One sheet of the fixed iron core in an outer-rotor wheel motor, with a coil on each of 18 teeth.
- Magnets turn outside it, with their inner faces on an 83 mm circle; running gap 0.5 mm.
- Pressed on a 44.05 mm seat with a keyway 4 mm wide and 1 mm deep; 9 N m passes through a 25 mm stack.
- Each tooth carries about 10.7 µWb per mm of stack, and the ring behind it half of that. Keep both under 1.8 T at a stacking factor of 0.97.
- Each slot takes 34 wires of 1.04 mm and a 0.25 mm liner; the wire is laid in from outside.
- Field frequency up to 83 Hz.
- Sheets must leave the press as a pack that holds together.
- 860,000 a year.

Flux sets the two main widths. A 6.5 mm tooth runs at 10.7 / (6.5 × 0.97) = 1.7 T, where 6 mm would pass 1.8 T. The ring is 4 mm deep and stays near 1.4 T. At 83 Hz, 0.5 mm M400-50A is thin enough, and a progressive die suits the number.

The gap makes the outside 82 mm. Teeth are parallel-sided, so none of their length is a bottleneck, and their tips leave a 2.6 mm mouth for the wire. The bore is 44 mm, 0.05 under its seat, with a 3.9 mm tongue for the keyway.

To hold the pack, six pegs are half-sheared 0.25 mm out of the sheet and press into the recesses of the next, 0.02 mm tight. They sit in the ring under teeth, where the flux parts to either side, and leave 1.5 mm of steel to the bore.

CAD program (CadQuery, mm):

```python
"""Lamination."""

from math import cos, radians, tan
import cadquery as cq

EDGE = 0.3  # broken edge
IRON_BORE = 88
MAGNET_T = 2.5
AIR_GAP = 0.5
SLOTS = 18
LAMINATION_T = 0.5
STACK_BORE = 44
INTERLOCKS, INTERLOCK_R, INTERLOCK_D, INTERLOCK_H = 6, 24.5, 2, 0.25  # half-sheared pegs in the yoke, each under a tooth, pressed into the sheet below
INTERLOCK_PRESS = 0.02
TOOTH_W = 6.5
SLOT_FLOOR, SLOT_ROOF, SLOT_MOUTH, SLOT_R = 26, 38.8, 2.6, 0.5
MOUTH_RUN_OUT = 0.5  # of the slot's punch, past the rim
KEY_W, KEY_H, KEY_PLAY = 4, 1, 0.1
STATOR_D = IRON_BORE - 2 * (MAGNET_T + AIR_GAP)
SLOT_PITCH = 360 / SLOTS
MOUTH_L = STATOR_D - 2 * (SLOT_ROOF - MOUTH_RUN_OUT)


def both_sides(points):
    """Corners on the +Y side, followed by their mirror images in the X axis."""
    return [*points, *((r, -z) for r, z in reversed(points))]


def slot_half_width(radius):
    half = radians(SLOT_PITCH / 2)
    return radius * tan(half) - TOOTH_W / 2 / cos(half)


def slot_shape(roof):
    """A slot along X between two parallel-sided teeth, from its floor to roof."""
    corners = both_sides([(roof, slot_half_width(roof)), (SLOT_FLOOR, slot_half_width(SLOT_FLOOR))])
    return (
        cq.Sketch()
        .polygon([*corners, corners[0]])
        .vertices("<X")
        .fillet(SLOT_R)
        .reset()
        .vertices(">X")
        .fillet(SLOT_R / 2)
        .reset()
    )


def make_end_lamination():
    """The first sheet of a pack: pierced where the others are half-sheared, which parts it from the pack before."""
    key = (
        cq.Workplane("XY", origin=(STACK_BORE / 2, 0, 0))
        .box(2 * (KEY_H - KEY_PLAY), KEY_W - KEY_PLAY, LAMINATION_T, centered=(True, True, False))
        .edges("|Z")
        .fillet(EDGE)
    )
    slot = cq.Workplane("XY").placeSketch(slot_shape(SLOT_ROOF)).extrude(LAMINATION_T)
    return (
        cq.Workplane("XY")
        .circle(STATOR_D / 2)
        .circle(STACK_BORE / 2)
        .extrude(LAMINATION_T)
        .union(key)
        .polarArray(0, SLOT_PITCH / 2, 360, SLOTS)
        .eachpoint(slot.val(), combine="cut")
        .polarArray(SLOT_ROOF, SLOT_PITCH / 2, 360, SLOTS)
        .rect(MOUTH_L, SLOT_MOUTH)
        .cutBlind(LAMINATION_T)
        .polarArray(INTERLOCK_R, 0, 360, INTERLOCKS)
        .circle(INTERLOCK_D / 2)
        .cutBlind(LAMINATION_T)
    )


pegs = (
    cq.Workplane("XY", origin=(0, 0, -INTERLOCK_H))
    .polarArray(INTERLOCK_R, 0, 360, INTERLOCKS)
    .circle((INTERLOCK_D + INTERLOCK_PRESS) / 2)
    .extrude(LAMINATION_T)
)

result = make_end_lamination().union(pegs)
```
